- Keeps eight loose signal leads off a nut spinning at 4,000 rpm; must come off by hand for service.
- Datum: the fixed resolver's rear face, z = 0, positive rearward; top is 90°.
- Turning parts: nut 13 mm across flats to z = 9.2; 8 mm shaft end to z = 13.3.
- Resolver body: 37 mm outside, 20.2 mm bore. A groove round it, 0.6 mm deep, runs from z = -8 to -10.
- Three notches in its face at 30°, 150° and 270°: 3 mm wide, 2 mm deep, from radius 14.5 mm outward.
- Terminals: radius 15.2 mm, from 60° to 120°, leads leaving rearward.
- A 7 mm screwdriver must pass at radius 22.5 mm, in line with the notches.
- Leads are tied round the part at z = 11.
- About 100 °C, dry; 1,000 a year.

Cover, location and catch fit in one moulding of PA6, which is tough enough to flex at each service.

A dome closes over the nut. It is 21.6 mm wide inside at its foot and 14.5 mm high, 1.2 mm beyond the shaft's end. Its 5° draft releases it from the mould, and its outside carries the tied leads. The 38 mm plate ends where the screwdriver's path begins, and an 80° opening clears the terminals.

Three lugs, 2.8 mm wide, drop into the notches and stop it turning. Two fingers reach down to the groove, where barbs catch by 0.4 mm. With 1.1 mm thickness and 8.7 mm to the barb, the strain is 1.5 x 1.1 x 0.4 / 8.7² = 0.9 %, which nylon takes repeatedly.

The barbs slope 20° for pushing on and 30° for pulling off, so no tool is needed. A window above each lets the mould form it with a straight pull.

The part in FreeCAD (millimetres):

```python
"""Resolver shield. Keeps the leads off the nut. z = 0 lies on the resolver. It pushes on and pulls off by hand, with less than 10 N."""

import math
import FreeCAD as App
import Part
from FreeCAD import Vector

LEAD_IN = 0.5  # radius inside the dome's top and round its foot; the inner side of the mould's blades leans by as much, from the plate's top to the barbs
SPIGOT_PLAY = 0.04  # the resolver's body is this much under its nominal diameter
LEAD_ANGLE = 90
RESOLVER_D = 37
CATCH_DOWN = 8
CLAMP_ANGLES = (30, 150, 270)
SHIELD_D, SHIELD_WALL, SHIELD_DOME_D, SHIELD_DOME_H, SHIELD_DRAFT = 38, 1.5, 21.6, 14.5, 5  # a driver of 7 passes it to the clamp screws
SHIELD_GAP_R, SHIELD_GAP_ARC = 13.4, 80  # open to the rim, round the resolver's terminals
SHIELD_LUG, SHIELD_LUG_R = (2.4, 2.8, 1.5), 16.4
FINGER_L, FINGER_T, FINGER_W, FINGER_PLAY, FINGER_DRAFT = 11, 1.1, 6, 0.3, 1  # two fingers; thickness, width and play at the root
BARB, BARB_RETURN, BARB_LEAD = 0.4, 30, 20  # how deep it catches; the degrees of its ramps
LOBE_W, HOOK_WINDOW_R = 10, 16.4  # the window over each barb lets the mould draw straight
ORIGIN, Z_AXIS = Vector(0, 0, 0), Vector(0, 0, 1)


def rims(shape, diameter, *heights):
    """The round edges of that diameter about the z axis, at those heights."""
    return [e for e in shape.Edges if isinstance(e.Curve, Part.Circle)
            and abs(2 * e.Curve.Radius - diameter) < 1e-3 and math.hypot(e.Curve.Center.x, e.Curve.Center.y) < 1e-3
            and any(abs(e.Curve.Center.z - z) < 1e-3 for z in heights)]


def polygon(points):
    return Part.Face(Part.makePolygon([*points, points[0]]))


def band(r0, r1, z0, z1, turn=0):
    """The section of a ring, in the half plane at that angle."""
    section = polygon([Vector(r0, 0, z0), Vector(r1, 0, z0), Vector(r1, 0, z1), Vector(r0, 0, z1)])
    return section.rotated(ORIGIN, Z_AXIS, turn)


def slope(length, angle):
    return length * math.tan(math.radians(angle))


def shield_cone(diameter, height, corner):
    """A drafted dome on z = 0, its top edge rounded."""
    top_r = diameter / 2 - slope(height, SHIELD_DRAFT)
    cone = Part.makeCone(diameter / 2, top_r, height)
    return cone.makeFillet(corner, rims(cone, 2 * top_r, height))


def dome_radius(z):
    return SHIELD_DOME_D / 2 + SHIELD_WALL - slope(z, SHIELD_DRAFT)


def shield_room():
    """What the shield covers: the nut that turns."""
    return shield_cone(SHIELD_DOME_D, SHIELD_DOME_H, LEAD_IN)


def finger_face():
    """The inner face of the finger on +x, from the plate's top to the barb's crest. Its ramp touches the edge of the resolver's groove."""
    edge = (RESOLVER_D - SPIGOT_PLAY) / 2
    foot = edge + FINGER_PLAY - slope(CATCH_DOWN, FINGER_DRAFT)
    ramp = [(x, slope(x - edge, 90 - BARB_RETURN) - CATCH_DOWN) for x in (foot, edge - BARB)]
    return [(edge + FINGER_PLAY + slope(SHIELD_WALL, FINGER_DRAFT), SHIELD_WALL), *ramp]


def finger_wide(profile):
    """That profile, as wide as a finger, which narrows toward its tip; one on each side of the shield."""
    side_view = polygon([Vector(x, -FINGER_W, z) for x, z in profile]).extrude(Vector(0, 2 * FINGER_W, 0))
    front_view = polygon([Vector(0, side * (FINGER_W / 2 + slope(z, 3 * FINGER_DRAFT)), z)
                          for side, z in ((1, -FINGER_L), (1, SHIELD_WALL), (-1, SHIELD_WALL), (-1, -FINGER_L))])
    finger = side_view.common(front_view.extrude(Vector(SHIELD_D, 0, 0)))
    return finger.fuse(finger.mirror(ORIGIN, Vector(1, 0, 0)))


def hook_windows():
    """The room over the barbs, which two blades of the mould fill."""
    face = finger_face()
    return finger_wide([(HOOK_WINDOW_R, SHIELD_WALL), (HOOK_WINDOW_R + LEAD_IN, face[-1][1]), *face[::-1]])


top, foot, crest = finger_face()
root = (RESOLVER_D - SPIGOT_PLAY) / 2 + FINGER_PLAY
tip = crest[0] + slope(FINGER_L + crest[1], BARB_LEAD)

dome = shield_cone(2 * dome_radius(0), SHIELD_DOME_H + SHIELD_WALL, SHIELD_WALL + LEAD_IN)
disc = Part.makeCylinder(SHIELD_D / 2, SHIELD_WALL)
lobes = Part.makeBox(2 * (root + FINGER_T), LOBE_W, SHIELD_WALL, Vector(-root - FINGER_T, -LOBE_W / 2, 0))
lobes = lobes.makeFillet(SHIELD_WALL, [e for e in lobes.Edges if e.BoundBox.ZLength > SHIELD_WALL / 2])
shield = disc.fuse(lobes).removeSplitter().fuse(dome).removeSplitter()
shield = shield.makeFillet(LEAD_IN, rims(shield, 2 * dome_radius(SHIELD_WALL), SHIELD_WALL))
shield = shield.cut(shield_room())

gap = band(SHIELD_GAP_R, SHIELD_D, 0, SHIELD_WALL, turn=LEAD_ANGLE - SHIELD_GAP_ARC / 2)
shield = shield.cut(gap.revolve(ORIGIN, Z_AXIS, SHIELD_GAP_ARC))

fingers = finger_wide([(HOOK_WINDOW_R + 1, 0), crest, (tip, -FINGER_L), (root + FINGER_T - slope(FINGER_L, FINGER_DRAFT), -FINGER_L), (root + FINGER_T, 0)])
shield = shield.fuse(fingers).removeSplitter()
shield = shield.cut(hook_windows())

length, width, height = SHIELD_LUG
lug = Part.makeBox(length, width, height, Vector(SHIELD_LUG_R - length / 2, -width / 2, -height))
shield = shield.multiFuse([lug.rotated(ORIGIN, Z_AXIS, angle) for angle in CLAMP_ANGLES])

result = shield.removeSplitter()
Part.show(result)
```
